- The fixed part of a drone's outer-rotor motor: it holds the stator and the shaft's bearings.
- Heights in mm from the face that it stands on.
- Mount: four M4 screws from below on a 30 circle, reaching 6 in.
- Two bearings, 6 x 15 x 5, with lower faces at 1 and 21. The lower one takes 53 N of thrust, upward.
- Stator: bore 18, height 14, from 10.5 up; 1.2 N m of torque. Its winding hangs down to 7.5 between radii 12.4 and 19.4.
- The turning bell is 50.5 across and starts at 10.
- Three 3 mm leads arrive from one side, midway between two screws, centred 3 up.
- Cooling air must enter from below. Dusty air.
- 1,800 a year.

Both bearings and the stator must share one axis, so I turn the base from 6061 bar as a flange with a central tower.

The bearings enter from opposite ends into 14.985 mm seats, against shoulders left by a 12.6 mm bore. The lower shoulder lies above its bearing, so thrust presses the bearing onto metal and not out of its fit. The tower is 17.96 mm across for the stator's bond. With 1.2 N m on 9 mm of radius and 790 mm² of bond, the glue sees 0.17 MPa. A 21 mm collar sets the stator's height.

The flange is 6 mm thick where the screws thread in, which stays 1.5 mm under the winding, and thins to 2.5 mm at its 50.5 mm rim. Four milled windows let air in. The 9 mm spokes between them carry the M4 holes. One window opens through the rim by an 8 mm slot, where the leads enter.

The part in CadQuery (millimetres):

```python
"""Motor base."""

import math
import cadquery as cq

BELL_D, MOTOR_PCD = 50.5, 30
BASE_RIM, BASE_T, BASE_FLAT_R, BASE_COLLAR_R = 2.5, 6, 19.5, 10.5
BASE_SPOKE, BASE_WINDOW_R, BASE_LEAD_SLOT = 9, (11.5, 23), 8
BEARING_D, BEARING_W, BEARING_Z, BEARING_STOP_D = 15, 5, (1, 21), 12.6  # 696 bearings
BEARING_SEAT_D, BASE_TOP = BEARING_D - 0.015, BEARING_Z[1] + BEARING_W  # N7, pressed in with retaining compound
STATOR_BORE = 18
STATOR_Z = 10.5
STATOR_SEAT_D = STATOR_BORE - 0.04
LEAD_IN = 0.3


def polar(angle, out, across=0):
    a = math.radians(angle)
    return out * math.cos(a) - across * math.sin(a), out * math.sin(a) + across * math.cos(a)


MOTOR_HOLES = [polar(45 + 90 * k, MOTOR_PCD / 2) for k in range(4)]


def spoke_window(radii, spokes, spoke_w, corner, depth):
    """The opening between two spokes, about +x."""
    inner, outer = [polar(180 / spokes, math.sqrt(r**2 - (spoke_w / 2) ** 2), -spoke_w / 2) for r in radii]
    return (
        cq.Workplane("XY")
        .moveTo(inner[0], -inner[1])
        .lineTo(outer[0], -outer[1])
        .threePointArc((radii[1], 0), outer)
        .lineTo(*inner)
        .threePointArc((radii[0], 0), (inner[0], -inner[1]))
        .close()
        .extrude(depth)
        .edges("|Z")
        .fillet(corner)
    )


def turned(profile):
    """A turned piece from the points (radius, z) of its section."""
    return cq.Workplane("XZ").polyline(profile).close().revolve(360, (0, 0, 0), (0, 1, 0))


BASE_OUTSIDE = [(STATOR_SEAT_D / 2 - LEAD_IN, BASE_TOP), (STATOR_SEAT_D / 2, BASE_TOP - LEAD_IN), (STATOR_SEAT_D / 2, STATOR_Z), (BASE_COLLAR_R, STATOR_Z),
                (BASE_COLLAR_R, BASE_T), (BASE_FLAT_R, BASE_T), (BELL_D / 2, BASE_RIM), (BELL_D / 2, 0)]
BASE_UPPER_SEAT = [(BEARING_SEAT_D / 2 + LEAD_IN, BASE_TOP), (BEARING_SEAT_D / 2, BASE_TOP - LEAD_IN), (BEARING_SEAT_D / 2, BEARING_Z[1]), (BEARING_STOP_D / 2, BEARING_Z[1])]
BASE_LOWER_SEAT = [(BEARING_SEAT_D / 2 + LEAD_IN, 0), (BEARING_SEAT_D / 2, LEAD_IN), (BEARING_SEAT_D / 2, BEARING_Z[0] + BEARING_W), (BEARING_STOP_D / 2, BEARING_Z[0] + BEARING_W)]


def base_window():
    return spoke_window(BASE_WINDOW_R, 4, BASE_SPOKE, 2.5, BASE_T)


part = turned([*BASE_OUTSIDE, *BASE_LOWER_SEAT, *reversed(BASE_UPPER_SEAT)])

window = base_window()
for k in range(4):
    part = part.cut(window.rotate((0, 0, 0), (0, 0, 1), 90 * k))

# the leads pass through the rim here
lead_slot = cq.Workplane("XY").center(-BASE_WINDOW_R[1], 0).rect(BASE_LEAD_SLOT, BASE_LEAD_SLOT).extrude(BASE_T)
part = part.cut(lead_slot)

# M4 on the 30 mm circle of 42 mm motors
motor_holes = cq.Workplane("XY").pushPoints(MOTOR_HOLES).circle(4 / 2).extrude(BASE_T)
part = part.cut(motor_holes)

result = part
```
